- Holds the front of a 36 mm gearmotor, 350 g, inside a sealed dry housing. Saddles in the housing carry the motor's tail.
- Heights are from the tops of two housing posts, depths from the gearmotor's front face toward its output side.
- Posts: 21 mm apart, centred under the motor, 8.5 mm deep, with pilot holes for 2.9 mm screws.
- Motor axis: 24 mm high. The face has a 12 mm spigot, 2 mm high, and M3 holes 14 mm above and below the axis, 6 mm deep.
- A 13 mm coupling hub turns round the axis from 2.3 mm deep on.
- Housing wall: 18 mm deep. Cover: 46 mm high.
- Torque reaction: 0.45 N m, 1 N m in a jam, both ways.
- Dry air, up to about 60 °C.
- 60,000 a year.

The coupling hub leaves 2.3 mm in front of the motor, which rules out a ribbed plastic plate. Steel sheet of 2 mm fits with 0.3 mm to spare. The space is dry, so galvanised sheet is enough, and 60,000 a year pay for a progressive die.

The shape is a plain angle, 32 mm wide and 44 mm high, with a foot of 13.5 mm. A 12.2 mm hole centres the motor on its spigot, and two 3.4 mm holes take its screws. The foot points to the output side, where the posts are, so a screwdriver reaches both screws from above.

In a jam, 1 N m over posts 21 mm apart gives ±48 N. With a lever of 6.5 mm to the upright and half the width carrying it, the foot sees about 29 MPa, well inside the sheet's yield. The bend has an inner radius of 2 mm, equal to the thickness.

The model, in CadQuery:

```python
"""Motor bracket. z = 0 lies on the housing's posts, y = 0 on the gearmotor's face."""

from math import radians, sin
import cadquery as cq

SIDES = (-1, 1)  # left, right
AXLE_Z = 89
MODULE = 1.5
RING_TEETH = 96
PINION_TEETH = 24
PINION_ANGLE = -24

DRIVE_Z = AXLE_Z + MODULE * (RING_TEETH - PINION_TEETH) / 2 * sin(radians(PINION_ANGLE))
MOTOR_HOLES = 14
MOTOR_PILOT = 12
BRACKET_T, BRACKET_W, BRACKET_Z, BRACKET_TOP, BRACKET_FOOT, BRACKET_HOLES = 2, 32, 43, 87, 13.5, (10.5, 8.5)

axis, t = DRIVE_Z - BRACKET_Z, BRACKET_T
height = BRACKET_TOP - BRACKET_Z

bracket = (
    cq.Workplane("YZ")
    .moveTo(0, height)
    .lineTo(0, 2 * t)
    .tangentArcPoint((2 * t, 0), relative=False)
    .lineTo(BRACKET_FOOT, 0)
    .lineTo(BRACKET_FOOT, t)
    .lineTo(2 * t, t)
    .tangentArcPoint((t, 2 * t), relative=False)
    .lineTo(t, height)
    .close()
    .extrude(BRACKET_W / 2, both=True)
    .edges("(|Z and >Y) or (|Y and >Z)")
    .fillet(2)
)

# motor pilot and screw holes
bracket = (
    bracket.copyWorkplane(cq.Workplane("XZ"))
    .pushPoints([(0, axis)])
    .circle((MOTOR_PILOT + 0.2) / 2)
    .cutBlind(-t)
    .copyWorkplane(cq.Workplane("XZ"))
    .pushPoints([(0, axis + s * MOTOR_HOLES) for s in SIDES])
    .circle(3.4 / 2)
    .cutBlind(-t)
)

# foot holes
bracket = (
    bracket.copyWorkplane(cq.Workplane("XY"))
    .pushPoints([(s * BRACKET_HOLES[0], BRACKET_HOLES[1]) for s in SIDES])
    .circle(3.3 / 2)
    .cutBlind(t)
)

result = bracket
```
